This is the hinged tool carrier of a robot's wrist, 150 a year: it turns 90° about x, from tool face upright to face down, with 12 kg of tool and part up to 100 mm in front of the face. From the pivot axis (12 mm pin, flanged bushes 14 mm outside with 1 mm flanges, in a fork with a 42.15 mm gap and 75 mm outside width), the tool face lies 32 mm in front, its pattern of four M6 at 56 x 36 mm and two 5 mm dowels 56 mm apart is centred 11 mm below, and a 10 mm thick link from above drives an 8 mm pin 22.6 mm behind and 22.6 mm below with up to 2.2 kN. Upright, two bolts at x = ±28.5 press on its back 22 mm above the pivot with 2.4 kN in all; face down, it must rest adjustably on the fork's heels, 36 mm behind and 28 mm above the pivot.

Tool face, pivot and crank must keep their places to each other, so I make them one piece, milled from 6061-T6 for low weight at the arm's end and anodised black. Pivot and crank holes are reamed in one set-up.

The tool plate is 70 x 80 x 10 mm, with the M6 threads right through. Behind it a hub 40 mm wide, held to ±0.04, fills the fork's gap together with the two bush flanges and leaves about 0.1 mm of play.

An 11 mm slot takes the link. The crank pin is pressed into a 14.5 mm cheek on each side of it, so it is held at both ends. The slot stops 10 mm behind the pivot and leaves 3 mm to the bushes' bore.

A 10 mm lip runs back under the hub. It stiffens the plate and carries two M6 stop bolts at ±28.5 mm, which land on the fork's heels when the tool faces down. The top edge has a shallow notch, 36 mm wide.

The model, in build123d:

```python
"""Flip bracket. The tool plate, with its hub and crank.

Drawn upright in the robot's coordinates: the pivot axis runs along x through PIVOT, the tool face looks to -y, and z points up.
"""

import math
from itertools import product as grid
from build123d import *

X, Y, Z = Vector(1, 0, 0), Vector(0, 1, 0), Vector(0, 0, 1)
DOWEL_HOLE = 7.98
WRIST_X, WRIST_Y = 643, -399
FORK_W = 75
PIVOT, PIVOT_D = Vector(WRIST_X, -424, 237), 12
CRANK_R = 32
HUB_W = 40
HUB_R = 13
EYE_R = 9
LINK_SLOT = 11
LINK_SLOT_Y = PIVOT.Y + 10
CRANK = PIVOT + (Y - Z) * (CRANK_R * math.sqrt(0.5))
FLIP_W, FLIP_FACE, FLIP_T, FLIP_Z, FLIP_LIP, FLIP_DIP = 70, -456, 10, (186, 266), -388, (36, 7)
STOP_GAUGE = 57
STOP_ARMS = (22, 28)
TOOL_Z, TOOL_PATTERN = 226, (56, 36)  # tool plate: 4 x M6, and two dowels between them
TOOL_HOLES = list(grid(*[(centre - size / 2, centre + size / 2) for centre, size in zip((WRIST_X, TOOL_Z), TOOL_PATTERN)]))
TOOL_DOWELS, TOOL_DOWEL_D = [(x, TOOL_Z) for x, _ in TOOL_HOLES[::2]], 5.02


def about(centre, size):
    return centre - size / 2, centre + size / 2


def mid(span):
    return (span[0] + span[1]) / 2


def size_of(span):
    return span[1] - span[0]


def corners(us, vs, r=0):
    return [(us[0], vs[0], r), (us[1], vs[0], r), (us[1], vs[1], r), (us[0], vs[1], r)]


def spot(axis, at, u, v):
    """The point at (u, v) across an axis: across X they are y and z, across Y x and z, across Z x and y."""
    return Vector(at, u, v) if axis.X else Vector(u, at, v) if axis.Y else Vector(u, v, at)


def facing(at, z, x=None):
    """The place whose z axis points along z."""
    return Plane(Vector(at), x_dir=x or (Y if abs(z.X) > 0.9 else X), z_dir=z).location


def rounded_wire(points, radii):
    edges, ends = [], []
    for before, p, after, r in zip(points[-1:] + points, points, points[1:] + points[:1], radii):
        a, b = (before - p).normalized(), (after - p).normalized()
        half = math.radians(a.get_angle(b)) / 2
        ends.append((p + a * (r / math.tan(half)), p + b * (r / math.tan(half))))
        if r:
            edges.append(Edge.make_three_point_arc(ends[-1][0], p + (a + b).normalized() * (r / math.sin(half) - r), ends[-1][1]))
    edges += [Edge.make_line(a[1], b[0]) for a, b in zip(ends, ends[1:] + ends[:1]) if (a[1] - b[0]).length > 1e-5]
    return Wire.combine(edges)[0]


def outline(axis, at, points):
    """A sketch across an axis, through points (u, v) or (u, v, corner radius)."""
    return Face(rounded_wire([spot(axis, at, *p[:2]) for p in points], [p[2] if len(p) > 2 else 0 for p in points]))


def prism(axis, span, *sketches, mode=Mode.ADD):
    extrude([outline(axis, span[0], points) for points in sketches], amount=size_of(span), dir=axis, mode=mode)


def cut(axis, span, *sketches):
    prism(axis, span, *sketches, mode=Mode.SUBTRACT)


def rounds(axis, span, d, spots=((0, 0),), mode=Mode.ADD):
    with Locations(*[facing(spot(axis, mid(span), u, v), axis) for u, v in spots]):
        Cylinder(d / 2, size_of(span), mode=mode)


def bores(axis, span, d, spots=((0, 0),)):
    rounds(axis, span, d, spots, Mode.SUBTRACT)


FORK_Y = about(WRIST_Y, FORK_W)
FLIPPED_STOPS = [(x, PIVOT.Y + STOP_ARMS[1]) for x in about(WRIST_X, STOP_GAUGE)]

(low, high), back, floor = FLIP_Z, FLIP_FACE + FLIP_T, FLIP_Z[0] + FLIP_T
plate = [(FLIP_FACE, low, 2), (FLIP_LIP, low), (FLIP_LIP, floor), (back, floor, 8.5), (back, high), (FLIP_FACE, high, 2)]
hub = [(back, floor), (FLIP_LIP, low), (FLIP_LIP, CRANK.Z - 1, EYE_R), (PIVOT.Y + 5.4, PIVOT.Z + HUB_R, HUB_R), (back, PIVOT.Z + HUB_R, 8.5), (back, high), (back - 1, high)]
with BuildPart() as flip:
    prism(X, about(WRIST_X, FLIP_W), plate)
    prism(X, about(WRIST_X, HUB_W), hub)
    cut(Y, (LINK_SLOT_Y, FORK_Y[1]), corners(about(WRIST_X, LINK_SLOT), (floor + 1, high + 10), LINK_SLOT / 2))
    bores(X, about(WRIST_X, HUB_W), PIVOT_D + 2, [(PIVOT.Y, PIVOT.Z)])
    bores(X, about(WRIST_X, HUB_W), DOWEL_HOLE, [(CRANK.Y, CRANK.Z)])
    cut(Y, (FLIP_FACE, back + 1), corners(about(WRIST_X, FLIP_DIP[0]), about(high + FLIP_DIP[1], 4 * FLIP_DIP[1]), FLIP_DIP[1]))
    bores(Y, (FLIP_FACE, back), 6, TOOL_HOLES)
    bores(Y, (FLIP_FACE, back), TOOL_DOWEL_D, TOOL_DOWELS)
    bores(Z, (low, floor), 6, FLIPPED_STOPS)

result = flip.part
```
